Your gear drives the spindle of an abrasive saw. The motor's pinion turns at 24,000 rpm and has 12 teeth: module 1, 20 degree pressure angle, 15 degree right-hand helix, profile shift +0.25. It lies 45.55 mm from the spindle. The spindle should idle at 3,600 to 4,000 rpm, and takes 4.5 Nm in the cut.

Measure along the spindle from the circlip that backs the gear. The pinion spans -1 to 14 mm. The 17 mm spindle carries a 5 x 5 x 16 key centred at 11.5 mm and standing 2 mm proud. At 23 mm begins the inner ring of a 6203 bearing, 24.4 mm across; the gear must locate against it without touching the seal.

For wheel changes, a 7.9 mm pin slides in from the circlip side, 27 mm from the axis, and must hold the gear still. The case leaves a 42.5 mm radius. Grease lubrication. 60,000 a year.

Centre distance and pinion leave one tooth count: 2 x 45.55 x cos 15° - 12 = 76. The spindle then runs at 24,000 x 12 / 76 = 3,790 rpm. The helix is left-hand, and the profile shift is -0.25 to balance the pinion's.

The face is 13 mm wide, inside the pinion's 15 mm, so small axial errors cost no contact. The tooth force is 4.5 Nm / 39.3 mm = 114 N. That is modest, but the teeth meet at about 16 m/s, so the gear is 16MnCr5, forged, hobbed and case-hardened. The bore is ground afterwards to run true.

A 28 mm hub carries the gear to 23 mm long, where it meets the bearing. Its 2 mm chamfer reduces the end to 24 mm, so it touches the inner ring only. The keyway is broached 2.3 mm deep. Four 9 mm holes on the 27 mm radius take the lock pin, so a quarter turn always finds one, and they leave 6 mm of rim under the teeth.

The model, in CadQuery:

```python
"""Gear."""

import math
import cadquery as cq

MODULE = 1
HELIX = 15
GEAR_TEETH = 76
SHIFT = 0.25
BACKLASH = 0.06
LOCK_R = 27
LOCK_D = 8
BEARINGS = {6000: (10, 26, 8), 6202: (15, 35, 11), 6203: (17, 40, 12)}  # bore, outside, width
NOSE_BEARING = 35
GEAR_Z = 12
GEAR_W = 13
GEAR_HUB = 28
HUB_CHAMFER = 2
KEY_W = 5
KEY_HUB = 2.3


def polar(r, angle):
    return (r * math.cos(math.radians(angle)), r * math.sin(math.radians(angle)))


def tan(angle):
    return math.tan(math.radians(angle))


def pitch_radius(count):
    return MODULE * count / 2 / math.cos(math.radians(HELIX))


def teeth(count, shift, width, hand):
    """A helical involute wheel from z = 0, with a tooth on +x there."""
    pitch, pressure = pitch_radius(count), math.atan(tan(20) / math.cos(math.radians(HELIX)))
    base, root, tip = pitch * math.cos(pressure), pitch + MODULE * (shift - 1.25), pitch + MODULE * (shift + 1)
    involute = lambda a: math.tan(a) - a
    half = lambda r: math.degrees(math.pi / 2 / count + (shift * MODULE * math.tan(pressure) - BACKLASH / 2) / pitch + involute(pressure) - involute(math.acos(min(base / r, 1))))
    radii = [root + (tip - root) * k / 4 for k in range(5)]
    section = cq.Workplane("XY").moveTo(*polar(root, -half(root)))
    for angle in (k * 360 / count for k in range(count)):
        section = (
            section.spline([polar(r, angle - half(r)) for r in radii[1:]], includeCurrent=True)
            .threePointArc(polar(tip, angle), polar(tip, angle + half(tip)))
            .spline([polar(r, angle + half(r)) for r in radii[-2::-1]], includeCurrent=True)
            .threePointArc(polar(root, angle + 180 / count), polar(root, angle + 360 / count - half(root)))
        )
    return section.close().twistExtrude(width, hand * math.degrees(width * tan(HELIX) / pitch))


bore, length = BEARINGS[6203][0] / 2, NOSE_BEARING - GEAR_Z
hub = (
    cq.Workplane("XY")
    .circle(GEAR_HUB / 2)
    .extrude(length)
    .faces(">Z")
    .edges()
    .chamfer(HUB_CHAMFER)  # it bears on the inner ring only
)
keyed_bore = (
    cq.Workplane("XY")
    .circle(bore)
    .extrude(length)
    .union(cq.Workplane("XY").box(bore + KEY_HUB, KEY_W, length, centered=(False, True, False)))
)
lock_holes = (
    cq.Workplane("XY")
    .polarArray(LOCK_R, 0, 360, 4)
    .circle(LOCK_D / 2 + 0.5)  # for the spindle lock
    .extrude(length)
)
gear = teeth(GEAR_TEETH, -SHIFT, GEAR_W, -1).union(hub).cut(keyed_bore).cut(lock_holes)

result = gear
```
